A hospital robot's lower body is covered by a front and a rear shell; this is the rear one. Datum: floor under the robot's centre, x across, y backward, z up, mm.
- It meets the front shell in the plane y = 0 along both sides, joined by a slide-in strip for 3 mm sheet with a 0.6 web. The front shell's rim is 514 wide at z 93 and 437 at z 460, where the cover ends.
- Frame tabs with M4 threads: faces at y 220, (±58, z 234), and y 183, (±112, z 420). Screw heads should not stand out.
- A service panel behind it has grilles, screws and sockets within x ±102, z 294 to 375. All must stay open and reachable.
- A charging block, 120 x 40, shows at z 140.
- A 2.5 mm light cable enters at the hem, x −120.
- Nothing may reach beyond y 260. Knocks from trolleys, daily wiping.
- One per robot, 600 a year.

The shell is over half a metre wide with an even wall, so 600 a year suit vacuum forming: white ABS with a 3 mm wall, then trimmed and routed on a buck. The sheet must start about 8 mm thick. The tool, with its two end walls, has some 0.48 m2 of surface over a footprint of 0.18 m2, so the sheet stretches to 2.7 times its area; 3 mm sheet would thin to a mean of 1.1 mm. The wall won't come out quite even, so the first shells are to be gauged at the rims, where the strip needs 3 mm, and at the screw seats.

It draws straight backward, with 3 degrees of draft on the flanks. The hem reaches y 246. The rims stop 0.5 mm short of the joint plane, which leaves room for the strip's web.

The screws need seats square to the draw, but the skin is curved. Four cones at 45 degrees are therefore formed into it, each ending in a flat of 8 mm radius about 9 mm below the surface. Their inner faces land on the tabs at y 220 and 183, and the screw heads sit out of the way. The cones release in the same direction as the shell, so the tool has no loose pieces.

The service window is 220 x 100 with 12 mm corners, about 8 mm clear of the panel's fittings. The charging window is 123 x 43, 1.5 mm clear of its block. A 10 mm notch in the hem passes the cable.

The part in build123d (millimetres):

```python
"""Skirt back. Its axes differ from the brief's datum: x here is the datum's -x, y is up (its z), and z is backward (its y). The origin is the same."""

import math
from bisect import bisect
from itertools import accumulate
from build123d import *

X = Vector(1, 0, 0)
Z = Vector(0, 0, 1)
SIDES = (1, -1)  # the robot's right, left
CLEAR = {3: 3.4, 4: 4.5, 5: 5.5, 6: 6.6}  # clearance holes, ISO 273
FORMED = 3
SEAM = 0.5
SKIRT = [(0, 70, 0, 258, 248, 2.9, 0), (0, 280, 0, 244, 228, 2.9, 0), (0, 490, 0, 213, 193, 2.9, 0)]
SKIRT_LOW, SKIRT_TOP = 93, 460
LED_LEAD_X, LED_NOTCH = 120, 10  # the light cable passes a notch in the hem
PAD_R, PAD_SINK, PAD_BLEND = 8, 9, 8  # formed seats for the back shells' screws
SKIRT_FIX = [(90, 234), (85, 420)]  # across and up: where the front shell is screwed to the frame; this shell's screws take only the heights
SKIRT_BACK_X = (58, 112)  # its back's screws stand aside, so that a straight driver reaches the front's
HATCH_Z, HATCH_W, HATCH_H = 335, 220, 100  # window over the service panel
DOCK_Z = 140
DOCK_W = 120
DOCK_H = 40


def both(points):
    return [(s * x, *rest) for x, *rest in points for s in SIDES]


def slab(x0, x1, y0, y1, z0, z1):
    return Solid.make_box(x1 - x0, y1 - y0, z1 - z0, Plane((x0, y0, z0)))


def peg(x, y, z0, z1, r, draft=0.0):
    """A round peg of radius r at z0 that widens toward z1."""
    plane, tall = Plane((x, y, z0), X, Z if z1 > z0 else -Z), abs(z1 - z0)
    return Solid.make_cone(r, r + tall * math.tan(math.radians(draft)), tall, plane) if draft else Solid.make_cylinder(r, tall, plane)


def drill(points, way, d, depth):
    """Holes in the piece being built, from each point along way."""
    add([Solid.make_cylinder(d / 2, depth, Plane(p, z_dir=way)) for p in points], mode=Mode.SUBTRACT)


def rounded_face(plane, corners):
    """A face from corners (x, y) or (x, y, radius)."""
    face = Face(Wire.make_polygon([(c[0], c[1], 0) for c in corners]))
    for x, y, r in (c for c in corners if len(c) > 2):
        face = face.fillet_2d(r, [min(face.vertices(), key=lambda v: math.hypot(v.X - x, v.Y - y))])
    return plane * face


def stadium(w, h, r=None):
    """A rectangle with round corners; without r, with round ends."""
    if r is not None and 2 * r < min(w, h):
        return rounded_face(Plane.XY, [(-w / 2, -h / 2, r), (w / 2, -h / 2, r), (w / 2, h / 2, r), (-w / 2, h / 2, r)])
    x, r = (w - h) / 2, h / 2
    if not x:
        return Face(Wire.make_circle(r))
    return Face(Wire([Edge.make_line((-x, -r), (x, -r)), Edge.make_three_point_arc((x, -r), (x + r, 0), (x, r)), Edge.make_line((x, r), (-x, r)), Edge.make_three_point_arc((-x, r), (-x - r, 0), (-x, -r))]))


def stations(ribs):
    return [0, *accumulate(math.dist(a[:2], b[:2]) for a, b in zip(ribs, ribs[1:]))]


def rib_at(ribs, s):
    """The rib at distance s along a smooth curve through ribs, which never overshoots them."""
    run = stations(ribs)
    rates = [[(q - p) / (s1 - s0) for p, q in zip(a, b)] for a, b, s0, s1 in zip(ribs, ribs[1:], run, run[1:])]
    inner = [[2 * p * q / (p + q) if p * q > 0 else 0 for p, q in zip(a, b)] for a, b in zip(rates, rates[1:])]
    end = lambda rate, beside: [p + (p - q) / 2 for p, q in zip(rate, beside)]
    slopes = [end(rates[0], inner[0]), *inner, end(rates[-1], inner[-1])] if inner else rates * 2
    k = min(max(bisect(run, s) - 1, 0), len(ribs) - 2)
    h = run[k + 1] - run[k]
    t = (s - run[k]) / h
    return [(1 + 2 * t) * (1 - t) ** 2 * a + t * (1 - t) ** 2 * h * p + t * t * (3 - 2 * t) * b + t * t * (t - 1) * h * q for a, b, p, q in zip(ribs[k], ribs[k + 1], slopes[k], slopes[k + 1])]


def on_rib(rib, angle, draft=0.0, shrink=0.0, rake=0.0):
    """The point of a rib's superellipse at that angle. The flanks lean in by draft; rake tips the rib over."""
    x, y, turn, w, h, n, egg = rib
    c, s = math.cos(angle), math.sin(angle)
    r = (abs(c) ** n + abs(s) ** n) ** (-1 / n)
    high = (h - shrink) * r * s * (1 - egg * r * c)
    across = (w - shrink - high * math.tan(math.radians(draft))) * r * c
    return Vector(across, rake * high, high).rotate(Axis.Z, turn) + Vector(x, y, 0)


def height(ribs, x, y, draft=0.0):
    """How high a straight body of ribs stands over the point x, y of its parting."""
    rib, low, high = rib_at(ribs, y - ribs[0][1]), 0, math.pi
    for _ in range(40):
        mid = (low + high) / 2
        low, high = (mid, high) if on_rib(rib, mid, draft).X > x else (low, mid)
    return on_rib(rib, low, draft).Z


def skin(ribs, inset=0.0, ends=(0, 0), draft=0.0, step=30):
    """A smooth body through ribs, lying inset under their surface. With draft it is the half above the parting (and a little below), else whole.
    ends: the radius with which each end is rounded to a small flat, or 0 for an end that is cut off later."""
    length = stations(ribs)[-1]
    count = max(round((length - sum(ends)) / step), 3)
    rake = math.tan(math.radians(draft))
    arc = [math.radians(a) for a in (15, 30, 45, 60, 75, 90)]
    marks = [(ends[0] * (1 - math.sin(a)), ends[0] * (1 - math.cos(a)), rake * (1 - math.cos(a))) for a in arc[::-1] if ends[0]]
    marks += [(ends[0] + (length - sum(ends)) * k / count, 0, 0) for k in range(count + 1)]
    marks += [(length - ends[1] * (1 - math.sin(a)), ends[1] * (1 - math.cos(a)), -rake * (1 - math.cos(a))) for a in arc if ends[1]]
    angles = [-0.1 + (math.pi + 0.2) * k / 24 for k in range(25)] if draft else [2 * math.pi * (k + 0.5) / 40 for k in range(40)]
    cuts = [(rib_at(ribs, s), shrink, tip) for s, shrink, tip in marks]
    grid = [[on_rib(rib, a, draft, shrink, tip) for a in angles] for rib, shrink, tip in cuts]
    wires = []
    for i, (rib, shrink, tip) in enumerate(cuts):
        flat = Vector(0, 1, -tip).normalized().rotate(Axis.Z, rib[2])
        points = []
        for j, (a, p) in enumerate(zip(angles, grid[i])):
            column = [row[j] for row in grid[max(i - 1, 0):i + 2]]
            steps = [q - o for o, q in zip(column, column[1:])]
            ahead = sum((s / s.length ** 2 for s in steps), Vector())
            normal = ahead.cross(on_rib(rib, a + 0.001, draft, shrink, tip) - p).normalized()
            if i in (0, len(cuts) - 1):
                level = normal - flat * normal.dot(flat)
                normal = (flat if i else -flat) if ends[i > 0] else level / level.length ** 2
            points.append(p - normal * inset)
        edge = Edge.make_spline(points, periodic=not draft, parameters=list(range(len(points) + (not draft))))
        wires.append(Wire([edge, Edge.make_line(points[-1], points[0])] if draft else [edge]))
    return Solid.make_loft(wires)


FORM_DRAFT = 3
SKIRT_PADS = [(x, z, round(height(SKIRT, x, z, FORM_DRAFT) - PAD_SINK)) for x, (_, z) in zip(SKIRT_BACK_X, SKIRT_FIX)]  # across, up, the seat's height
SKIRT_BACK_CUTS = [(0, HATCH_Z, HATCH_W, HATCH_H, 12), (0, DOCK_Z, DOCK_W + 3, DOCK_H + 3, 9)]
SKIRT_NOTCHES = [((LED_LEAD_X, SKIRT_LOW, round(height(SKIRT, LED_LEAD_X, SKIRT_LOW, FORM_DRAFT)) + 4), -Z, LED_NOTCH, 12)]


def cut_faces(cuts):
    return [Pos(x, y) * stadium(w, h, r) for x, y, w, h, r in cuts]


def formed_body(ribs, inset, top=0, pads=()):
    """A formed shell's surface, inset deep, with a conical seat sunk in at each pad."""
    body = skin(ribs, inset, (0, top), FORM_DRAFT, step=30 if top else 60)
    seats = [peg(x, y, z - inset, z + 25, PAD_R + inset * math.tan(math.radians(22.5)), 45) for x, y, z in both(pads)]
    if seats:
        body = body.cut(*seats)
        body = body.fillet(PAD_BLEND - inset, [e for face in body.faces().filter_by(GeomType.CONE) for e in face.edges().filter_by(GeomType.BSPLINE)])
    return body


ribs = SKIRT
low = SKIRT_LOW
high = SKIRT_TOP
cuts = cut_faces(SKIRT_BACK_CUTS)
top = 0
pads = SKIRT_PADS
notches = SKIRT_NOTCHES

with BuildPart() as shell:
    add(formed_body(ribs, 0, top, pads))
    add(slab(-300, 300, low, high, SEAM, 300), mode=Mode.INTERSECT)
    add(formed_body(ribs, FORMED, top, pads), mode=Mode.SUBTRACT)
    add([Solid.extrude(face, Z * 300) for face in cuts], mode=Mode.SUBTRACT)
    for at, way, d, depth in notches:
        drill([at], way, d, depth)
    if pads:
        drill([(x, y, z + 1) for x, y, z in both(pads)], -Z, CLEAR[4], 6)

result = shell.part
```
